- Locks a counterweighted camera boom level while the camera is off. It is put in and taken out by hand.
- Datum: the near cheek's outer face. Distances run inward along the pin.
- Near cheek, 0 to 15.9 mm: an M16 thread.
- The boom's two side plates, 32.4 to 41.9 mm and 141.9 to 151.4 mm: 14 mm holes.
- Far cheek, 167.9 to 183.8 mm: a 13.5 mm hole, partly covered behind by another plate.
- The pin lies 100 mm below the boom's pivot. The boom can be 450 N m out of balance, so the pin takes 4.5 kN. Through the holes' play, one side plate may carry it all.
- One per crane, 40 a year.

With the whole 4.5 kN on one side plate, the pin is a beam between the cheeks, loaded 29 mm from one support and 139 mm from the other. The moment is 4.5 × 29 × 139 / 168 = 108 N m.

The shank has to pass through the M16 thread, whose core is about 14 mm, so I make it 13.4 mm. The stress is then about 460 MPa. Mild steel would bend. Quenched and tempered 42CrMo4 yields at 650 MPa or more.

The pin reaches 182 mm, which puts 14 mm of it in the far cheek and stops it short of the plate behind. A 1.5 mm chamfer finds the holes.

An M16 thread at the near end keeps the pin from working out. The head is 30 mm across and 26 mm long, for fingers. It is turned in one piece and blackened.

The model, in build123d:

```python
"""Lock pin. Goes through the boom's two side plates from cheek to cheek, and holds the boom level while the camera is off.

z = 0 is the near cheek's outer face, and z points outward to the head, so distances inward are negative.
"""

from build123d import *

PLATE_16 = 15.88
CHEEK_T = PLATE_16
LOCK_D = 13.5
LOCK_L = 182


def outline(points, plane=Plane.XY):
    """A sketch through corners (u, v) or (u, v, radius)."""
    with BuildSketch(plane) as sketch:
        with BuildLine():
            Polyline([p[:2] for p in points], close=True)
        make_face()
        for u, v, radius in (p for p in points if len(p) == 3 and p[2]):
            fillet(sketch.vertices().sort_by_distance((u, v, 0))[0], radius)
    return sketch.sketch


def turned(*corners):
    """The half section of a round piece through corners (diameter, z) or (diameter, z, chamfer)."""
    points, out = [Vector(c[0] / 2, c[1]) for c in corners], []
    for k, (corner, point) in enumerate(zip(corners, points)):
        neighbours = (points[k - 1], points[(k + 1) % len(points)])
        out += [point + (n - point).normalized() * corner[2] for n in neighbours] if len(corner) == 3 else [point]
    return outline([(p.X, p.Y) for p in out], Plane.XZ)


with BuildPart() as pin:
    revolve(turned((0, -LOCK_L), (LOCK_D - 0.1, -LOCK_L, 1.5), (LOCK_D - 0.1, -CHEEK_T), (16, -CHEEK_T, 1), (16, -4), (13, -4), (13, 0), (30, 0, 0.5), (30, 26, 2), (0, 26)), Axis.Z)

result = pin.part
```
